A cable-driven link in a bicycle derailleur swings 35° on this fixed pin, tens of thousands of times, in grit and salt water. The pin stands out of an aluminium body.

Measured from the body's face:

- Into the body: a reamed blind hole, 5.00 mm across and 8 mm deep.
- Out of the body: the link's anodised bore, 5.00 mm across, from 0.1 to 11.9 mm. Play on the diameter should be 0.03 to 0.1 mm.
- Then a shim 0.46 mm thick, kept on by a DIN 6799 size 4 clip, 0.7 mm thick.
- Bending at the body's face: up to 3.7 N·m, with cable and chain loads added together.
- The pin must neither turn nor creep out.

Needed: 50,000 a year.

Wear, salt and bending all fall on a 5 mm pin, so I choose 420 stainless: cold formed, hardened and ground. The journal is 4.97 mm, which gives 0.03 mm of play. Bending is 3,700 / 12.05 mm³ = 307 MPa, well within hardened 420.

The buried end has a straight knurl, 5.1 mm over its crests and 8 mm long. It bites into the softer aluminium and stops the pin turning. A 1 mm lead-in starts it square. The pin is pressed until it bottoms, so the clip's groove is placed by the hole's floor and not by the press.

The groove is 4 mm across and 0.75 mm wide, and starts 12.45 mm from the face. Link and shim take 12.26 mm of that, so the link stays free. Beyond the groove 1.5 mm of pin remains to back the clip, with a 0.4 mm chamfer to guide the link on.

The model, in CadQuery:

```python
"""Outer stud."""

import cadquery as cq

PIVOT, JOURNAL = 5, 4.97  # reamed bores and the pins that run in them
FACE_X = 6  # the body's face; this, STUD_END and GROOVE_X are measured from the link's middle, toward the body
KNURL, STUD_DEPTH, STUD_LEAD = PIVOT + 0.1, 8, 1  # the straight knurl, drawn plain at its crests; the pin is pressed home on the floor of its hole
CLIP = (9, 4, 0.7)  # DIN 6799 4
STUD_END, GROOVE_X, GROOVE_W = -8.7, -7.2, CLIP[2] + 0.05


def turned(profile):
    """A profile (r, z) spun about z."""
    return cq.Workplane("XZ").polyline(profile).close().revolve(360, (0, 0, 0), (0, 1, 0))


def stud(end):
    """z is 0 at the body's face; the knurled end below it is pressed home."""
    top = FACE_X - end
    knurl = [(0, -STUD_DEPTH), ((KNURL - STUD_LEAD) / 2, -STUD_DEPTH), (KNURL / 2, STUD_LEAD - STUD_DEPTH), (KNURL / 2, 0)]
    return turned(knurl + [(JOURNAL / 2, 0), (JOURNAL / 2, top - 0.4), (JOURNAL / 2 - 0.4, top), (0, top)])


groove = (
    cq.Workplane("XY")
    .workplane(offset=FACE_X - GROOVE_X)
    .circle(PIVOT)
    .circle(CLIP[1] / 2)
    .extrude(-GROOVE_W)
)

result = stud(STUD_END).cut(groove)
```
